A tow tractor's drive wheel must come off while its shaft, gears and oil stay put. Your part stays on the shaft and carries the wheel's rim. We build 120 a year.

Measure along the shaft from the wheel's middle, positive toward the gears. The shaft's seat is 36.03 mm in diameter, with a shoulder at +33 and a 10 × 8 × 56 key centred at 0. An M35 nut with a tab washer clamps at −33.

The rim has a 70 mm bore and a web from −15 to +15, with six 11 mm holes on a 94 mm circle. Its M10 × 45 bolts come from the nut's side, and the rim leaves that way. Around your part, the rim is hollow to 129 mm diameter at +15 and wider beyond.

The brake puts 360 Nm through the joint, and the wheel carries 6 kN.

I turn this from S235 bar, with pilot, flange face and bore in one chucking. The bore is then broached for the key and ground to 36 mm for a press fit. Grinding is a second chucking, so the hub is first set true there by its pilot and flange face, to 0.01 mm on the dial gauge; that makes the wheel run true to the shaft.

It is 66 mm long and fills the space between shoulder and nut. The press fit should carry the torque without play, but the key is sized to do it alone: 360 Nm at 18 mm radius is 20 kN. On 46 mm of straight key, standing 3 mm into the hub, that presses with 145 MPa.

The pilot measures 69.94 mm, so the rim slides off by hand. The 116 mm flange stands on the gear side, out of the rim's way, and is 18 mm thick: the bolts leave the web with 15 mm of thread. Six M10 at about 25 kN each hold 6 × 25 × 0.15 × 47 = 1,060 Nm by friction, nearly three times the brake's torque.

The part in FreeCAD (millimetres):

```python
"""Drive hub. Stays on the shaft; the rim is bolted to its flange."""

import math
import FreeCAD as App
import Part
from FreeCAD import Vector

KEYWAY_R = 0.5
WEB_X, RIM_WEB_X, HUB_PILOT, PILOT_PLAY, HUB_FLANGE, WHEEL_BOLTS = 33, 15, 70, 0.06, 116, (94, 6)  # half widths of hub and rim's web; six M10 hold 1000 Nm by friction
SEAT_D = 36
WHEEL_KEY = (10, 8, 56)


def sin(a):
    return math.sin(math.radians(a))


def cos(a):
    return math.cos(math.radians(a))


def polar(r, a):
    return r * cos(a), r * sin(a)


def circle_of(d, count, first=0):
    return [polar(d / 2, first + 360 * k / count) for k in range(count)]


def holes(places, d):
    """Plain holes: right through."""
    return [Part.makeCylinder(d / 2, 4 * WEB_X, Vector(x, y, -2 * WEB_X)) for x, y in places]


def turned(profile):
    """Revolves (radius, z) corners about z."""
    points = [Vector(r, 0, z) for r, z in profile]
    face = Part.Face(Part.makePolygon(points + points[:1]))
    return face.revolve(Vector(0, 0, 0), Vector(0, 0, 1), 360)


def keyway(bore, key):
    """Depth of a DIN 6885 keyway from the axis."""
    return bore / 2 + {6: 2.8, 8: 3.3, 10: 3.3, 14: 3.8}[key]


def keyway_slot(bore, key):
    length = 4 * WEB_X
    way = Part.makeBox(keyway(bore, key), key, length, Vector(0, -key / 2, -length / 2))
    return way.makeFillet(KEYWAY_R, [e for e in way.Edges if abs(e.Length - length) < 1e-6])


def drive_hub_profile():
    bore, pilot, flange = SEAT_D / 2, (HUB_PILOT - PILOT_PLAY) / 2, HUB_FLANGE / 2
    return [(bore + 0.5, -WEB_X), (pilot - 1, -WEB_X), (pilot, 3 - WEB_X), (pilot, RIM_WEB_X), (flange - 0.5, RIM_WEB_X), (flange, RIM_WEB_X + 0.5), (flange, WEB_X - 0.5), (flange - 0.5, WEB_X),
            (bore + 0.5, WEB_X), (bore, WEB_X - 0.5), (bore, 0.5 - WEB_X)]


WHEEL_BOLT_HOLES = circle_of(*WHEEL_BOLTS, 30)

hub = turned(drive_hub_profile())
hub = hub.cut(keyway_slot(SEAT_D, WHEEL_KEY[0]))
hub = hub.cut(holes(WHEEL_BOLT_HOLES, 10))

result = hub
Part.show(result)
```
